Connects a small drone's rotor shaft to two freely hinged blades. Datum: shaft axis, z = 0 at the blades' middle plane, mm.

- Shaft from below: 1.5 across up to a shoulder at z = −5.7, then a knurled neck of 1.3 up to its end at z = −3.15. Drive 3.2 mN m rated, 4.5 peak.
- The fixed tower round the shaft ends at z = −7.25.
- Blade eyes: 6.2 across, 2.8 thick, centred 5.7 from the axis on both sides; they need 0.15 of play below.
- A cap above brings the blades' posts, 3 across at the root, reaching z = −2.65. It lands on the hub at z = 0.35 and is held by one 1.4 × 4 screw whose head seats at z = 1.35.
- Each blade pulls outward with up to 8 N; thrust 0.46 N.
- Blades must be changeable from above while the hub stays on.
- Serves both directions of spin. 800,000 a year.

For both directions of spin the hub has to be symmetrical: a flat plate with round ends, 1.1 mm thick, on a central barrel 4.8 mm across. It is moulded in ABS, which takes a thread-forming screw and a press fit.

The plate's top lies at z = −1.55, giving the eyes their play. Its two 3.05 mm holes take the lower ends of the cap's tapered posts with about 0.05 mm of play all round. Until a post has given by that much, it stands free and bears the blade's pull alone: 8 N × 1.55 mm = 12.4 N mm, or 4.7 MPa in its 3 mm root, where ABS takes about 40. Beyond that the hub shares the pull.

The barrel reaches down to z = −7, 0.25 mm above the tower. This takes in 1.3 mm of the shaft at its full diameter, so that the thin neck begins inside the hub, away from the greatest bending. Round the knurl the bore is 1.235 mm across, 0.065 mm tight, and it seats on the shoulder. A moulded bore varies by about ±0.03 mm, so the fit is 0.035 to 0.095 mm tight. With only 0.015 mm, some hubs would be up to 0.015 mm loose and could fly off with their blades. The smooth shaft below the shoulder has no crests to bite into the plastic, so the bore is only 0.015 mm tight there. It steadies the hub but doesn't hold it, and in some hubs it is up to 0.015 mm loose.

Above the shaft's end a 1.1 mm pilot hole takes the cap's screw. Blades can be changed without touching the press fit. The barrel leaves 0.2 mm to the eyes, and also stops the swinging blades.

CAD program (OpenSCAD, mm):

```openscad
// Hub. It is pressed on until its bore seats on the shaft's shoulder and end.

$fn = 96;
eps = 0.01;

PLAY = 0.15;  // between mouldings that slide on each other
HINGE_R = 5.7;
SMALL_PILOT = 1.1;
SHAFT_D = 1.5;
SHAFT_L = 19.7;
SHAFT_Z = -2.2;
SHAFT_NECK = 1.3;
HUB_SEAT = 1.3;  // the shaft enters the hub so far at its full diameter
// press fits on the diameter: the knurl holds the hub, and its fit outlasts the bore's variation of 0.03 either way; the smooth shaft only steadies it
KNURL_TIGHT = 0.065;
SHAFT_TIGHT = 0.015;
BLADE_Z = 20.65;
EYE_D = 6.2;
EYE_H = 2.8;
POST_D = 3;
GAP = EYE_H / 2 + PLAY;
HUB_T = 1.1;
HUB_D = 4.8;
HUB_DROP = 7;
HUB_TOP = GAP - 1.2;
HUB_DRAFT = 1;

HINGES = [-HINGE_R, HINGE_R];

seat = HUB_SEAT - HUB_DROP;
shaft_end = SHAFT_Z + SHAFT_L - BLADE_Z;
wide = (SHAFT_D - SHAFT_TIGHT) / 2;
narrow = (SHAFT_NECK - KNURL_TIGHT) / 2;  // the step between them has the slope of the shaft's shoulder

module plate() {
    translate([0, 0, -GAP - HUB_T])
        linear_extrude(HUB_T)
            difference() {
                hull()
                    for (x = HINGES) translate([x, 0]) circle(d = EYE_D);
                for (x = HINGES) translate([x, 0]) circle(d = POST_D + 0.05);
            }
}

// Round bosses above and below the plate, that narrow away from it.
module bosses() {
    top_r = HUB_D / 2 - (HUB_TOP + GAP) * tan(HUB_DRAFT);
    bottom_r = HUB_D / 2 - (HUB_DROP - GAP - HUB_T) * tan(HUB_DRAFT);
    rotate_extrude()
        polygon([
            [0, -HUB_DROP],
            [bottom_r, -HUB_DROP],
            [HUB_D / 2, -GAP - HUB_T],
            [HUB_D / 2, -GAP],
            [top_r, HUB_TOP],
            [0, HUB_TOP]
        ]);
}

module bore() {
    rotate_extrude()
        polygon([
            [0, -HUB_DROP - eps],
            [wide + 0.15, -HUB_DROP - eps],
            [wide + 0.15, -HUB_DROP],
            [wide, 0.3 - HUB_DROP],
            [wide, seat],
            [narrow, seat + 2 * (wide - narrow)],
            [narrow, shaft_end],
            [0, shaft_end]
        ]);
}

difference() {
    union() {
        plate();
        bosses();
    }
    bore();
    translate([0, 0, shaft_end - eps])
        cylinder(d = SMALL_PILOT, h = HUB_TOP - shaft_end + 2 * eps);
}
```
